- A gas burner body tilts by 10° on a hinge. Two screws hold it to a slotted plate outside its left wall. This part gives both their threads, inside the wall.
- The wall is stainless sheet, 1 mm thick. The slotted plate is 3 mm thick and stands 0.2 mm outside it.
- Clamp knob, M8: 199 mm behind the hinge and 41 above it. Its stud reaches 10.8 mm past the wall's inner face.
- Shoulder screw, M6: 174 mm behind and 36 above. Its thread reaches 8 mm past that face.
- Room inside: the floor is 14 mm above the hinge, the wall's rear flange 229 mm behind it.
- Load: 600 N across the M6 screw, when someone pulls the body's top against the end of the tilt.
- About 100 °C, fat vapour.
- 150 a year.

A 1 mm wall is thinner than one pitch of an M8 thread, so the threads need a plate behind it. Stainless 304 can be welded to the wall and doesn't rust in the vapour.

I use one plate for both screws. They are only 25.5 mm apart, and their spacing must match the slots outside; one part fixes it before welding.

The plate is 10 mm thick. The knob's stud fills the whole thread and the shoulder screw gets 8 mm. Across the M6 screw, 600 N / 20 mm² is 30 MPa. The screw bends too, as the middle of the slotted plate is 1.5 + 0.2 + 1 = 2.7 mm from the nut: 600 N x 2.7 mm / 10.7 mm³ at the thread's core is about 150 MPa. A soft stainless screw yields at about 180 MPa at 100 °C, so it holds, but with little to spare. It must be screwed tight, so that its shoulder bears on the wall and eases the thread.

It measures 53 x 32 mm with 4 mm corners. That leaves at least 11 mm of metal from each hole's centre to the edge and spreads the pull over the thin wall. It clears the floor by 11 mm and the wall's rear flange by 14 mm. It is laser cut, then drilled and tapped through.

CAD program (CadQuery, mm):

```python
"""Tilt nut. Takes the clamp knob, and the shoulder screw that keeps the body on its hinge and ends the tilt when the knob is out.
Drawn where it stands in the machine: x runs to the right, y to the back, z up. The hinge is at y = 256, z = 269, the wall's inner face at x = -270."""

import cadquery as cq

BODY_X = (-271, 332)
BODY_T = 1
TILT_KNOB = (455, 310)
TILT_KEEPER = (430, 305)

front, back = TILT_KEEPER[0] - 12, TILT_KNOB[0] + 16

nut = (
    cq.Workplane("YZ", origin=(BODY_X[0] + BODY_T, 0, 0))
    .moveTo((front + back) / 2, TILT_KNOB[1])
    .rect(back - front, 2 * 16)
    .extrude(10)
    .edges("|X")
    .fillet(4)
)
for place, d in ((TILT_KNOB, 8), (TILT_KEEPER, 6)):
    hole = cq.Workplane("YZ", origin=(BODY_X[0], 0, 0)).moveTo(*place).circle(d / 2).extrude(12)
    nut = nut.cut(hole)

result = nut
```
